This part closes the underside of a splash-proof steering servo and presses its circuit board into place. Sizes are in mm, from the centre of the case's lower face, z up.

- Case: 59.1 x 29 outside; mouth 55.7 x 25.6 with 6.1 square corner posts.
- Four 2.5 screws at x ±25.95, y ±10.9, with collars 6 across and heads 2.1 high that may not stand proud. Each clamps with 220 N over an O-ring of 2.5 bore and 0.7 cord.
- Joint seal: oval cord 0.8 wide, 1 high, 1.3 inside the case's outline.
- Board: underside at z -1, edge 3.45 inside the outline, corners notched to 8.1 from it; solder points reach z -1.9. A 42 x 8 x 2 foam pad must push it up.
- The motor, 24.4 across at x -13.8, ends at z 0.4. Lead fittings fill y ±5.8 at the +x end from z 0 up.
- The servo passes a 60 x 30 opening.
- 20,000 a year.

The cover has to seal, locate itself and load the foam, with screw heads buried. Glass-filled nylon, injection moulded, forms all of this in one shot at 20,000 a year.

It is 4 mm high below the joint. The 1.6 mm floor leaves 1.4 mm under the board, so the 2 mm pad is squeezed by 30%, and solder points clear the floor by 0.5 mm. A 0.9 mm lip enters the case with 0.1 mm play a side. It is cut away around the motor and the lead fittings, which would otherwise hit it.

The seal's groove is 1 mm wide and 0.74 deep, which squeezes the cord by 26%. The corners are cut back 2.2 mm to hide the 2.1 mm heads. Each O-ring sits in a recess 4.2 mm across and 0.55 deep. The screw's collar bears on the ring around it, 14.4 mm², at 220 / 14.4 = 15 MPa.

The model, in CadQuery:

```python
"""Bottom cover. The origin is the centre of its underside, 4 below the case's lower face; z is up."""

import cadquery as cq

LENGTH = 59.1
WIDTH = 29
CORNER_R = 1.2
CASE_Z = 4
DRAFT, ROOT_R = 0.75, 0.5  # of the mouldings
LIP_PLAY = 0.1
SCREW_INSET = 3.6
SCREW_HOLE = 2.7
SCREWS = [(i * (LENGTH / 2 - SCREW_INSET), j * (WIDTH / 2 - SCREW_INSET)) for i in (-1, 1) for j in (-1, 1)]
POST = 6.1  # corner posts, from the outer faces
SEAL_INSET = 1.3
GROOVE_W = 1
GROOVE_DEPTH = 0.74
SEAL_R = 1.5
TRAY_INSET = 3.15
BASE_POST = 7.8
CASE_WALL = 1.7
NOTCH_W = 7
HOOK_T = 1.2
RELIEF, RELIEF_H = 5.6, 2.2
BASE_FLOOR, BASE_LIP, HEAD_ROOM = 1.6, 0.9, 6.3
SCREW_RING_SEAT = 4.2
SCREW_RING_DEPTH = 0.55
MESH_1 = (0.4, 11, 54)
MESH_4 = (0.7, 12, 34)
OUT_X = 15.3
MID_X = OUT_X - MESH_4[0] * (MESH_4[1] + MESH_4[2]) / 2
END_X = MID_X - MESH_1[0] * (MESH_1[1] + MESH_1[2]) / 2
CHAMFER = 0.3
DECK_LIP = 1.8
MOTOR_D = 24.4
BOARD_PLAY = 0.3
GROMMET_RIM = 1


def outline(inset=0, r=CORNER_R):
    return cq.Sketch().rect(LENGTH - 2 * inset, WIDTH - 2 * inset).vertices().fillet(r).reset()


def room(inset, post, r=1.6, post_r=2.2):
    """The plan inside a wall, with a post left in each corner."""
    x, y = LENGTH / 2 - post + 0.01, WIDTH / 2 - post + 0.01
    return (
        cq.Sketch()
        .rect(LENGTH - 2 * inset, WIDTH - 2 * post)
        .rect(LENGTH - 2 * post, WIDTH - 2 * inset)
        .clean()
        .vertices(cq.selectors.BoxSelector((-x, -y, -1), (x, y, 1)))
        .fillet(post_r)
        .reset()
        .vertices(">X or <X or >Y or <Y")
        .fillet(r)
        .reset()
    )


def seal_groove():
    plane = cq.Workplane(origin=(0, 0, CASE_Z - GROOVE_DEPTH))
    inner = plane.placeSketch(outline(SEAL_INSET + GROOVE_W / 2, SEAL_R - GROOVE_W / 2)).extrude(GROOVE_DEPTH)
    return (
        cq.Workplane(origin=(0, 0, CASE_Z - GROOVE_DEPTH))
        .placeSketch(outline(SEAL_INSET - GROOVE_W / 2, SEAL_R + GROOVE_W / 2))
        .extrude(GROOVE_DEPTH)
        .cut(inner)
    )


HOOK_Y = NOTCH_W / 2 + GROMMET_RIM + LIP_PLAY


def tray(floor, post):
    """The room inside the cover."""
    return (
        cq.Workplane(origin=(0, 0, floor))
        .placeSketch(room(TRAY_INSET, post, r=0.8, post_r=3.2))
        .extrude(CASE_Z + DECK_LIP, taper=-DRAFT)
        .faces("<Z")
        .edges()
        .fillet(ROOT_R)
    )


reliefs = (
    cq.Workplane()
    .rarray(LENGTH, WIDTH, 2, 2)
    .rect(2 * RELIEF, 2 * RELIEF)
    .extrude(RELIEF_H)
    .edges("|Z")
    .fillet(1.5)
    .union(cq.Workplane().pushPoints(SCREWS).circle(HEAD_ROOM / 2).extrude(RELIEF_H))
)
lip = (
    cq.Workplane(origin=(0, 0, CASE_Z))
    .placeSketch(room(CASE_WALL + LIP_PLAY, POST + LIP_PLAY))
    .extrude(BASE_LIP)
)
cover = (
    cq.Workplane(origin=(0, 0, CASE_Z))
    .placeSketch(outline())
    .extrude(-CASE_Z, taper=1)
    .faces("<Z")
    .edges()
    .chamfer(CHAMFER)
    .cut(reliefs)
    .union(lip)
    .faces(">Z")
    .edges()
    .chamfer(CHAMFER)
    .cut(tray(BASE_FLOOR, BASE_POST))
)

# gap in the lip for the lead fittings: a grommet and two hooks
cover = cover.cut(
    cq.Workplane(origin=(LENGTH / 2, 0, CASE_Z)).box(
        2 * POST, 2 * (HOOK_Y + HOOK_T + BOARD_PLAY), BASE_LIP, centered=(True, True, False)
    )
)
# and for the motor
cover = cover.cut(
    cq.Workplane(origin=(END_X, 0, CASE_Z)).circle(MOTOR_D / 2 + BOARD_PLAY).extrude(BASE_LIP)
).cut(
    cq.Workplane(origin=(END_X, 0, CASE_Z)).box(MOTOR_D / 2, WIDTH, BASE_LIP, centered=(True, True, False))
)

cover = cover.cut(seal_groove())
screw_plane = cq.Workplane(origin=(0, 0, RELIEF_H))
cover = cover.cut(screw_plane.pushPoints(SCREWS).circle(SCREW_HOLE / 2).extrude(CASE_Z, combine=False)).cut(
    screw_plane.pushPoints(SCREWS).circle(SCREW_RING_SEAT / 2).extrude(SCREW_RING_DEPTH, combine=False)
)

result = cover
```
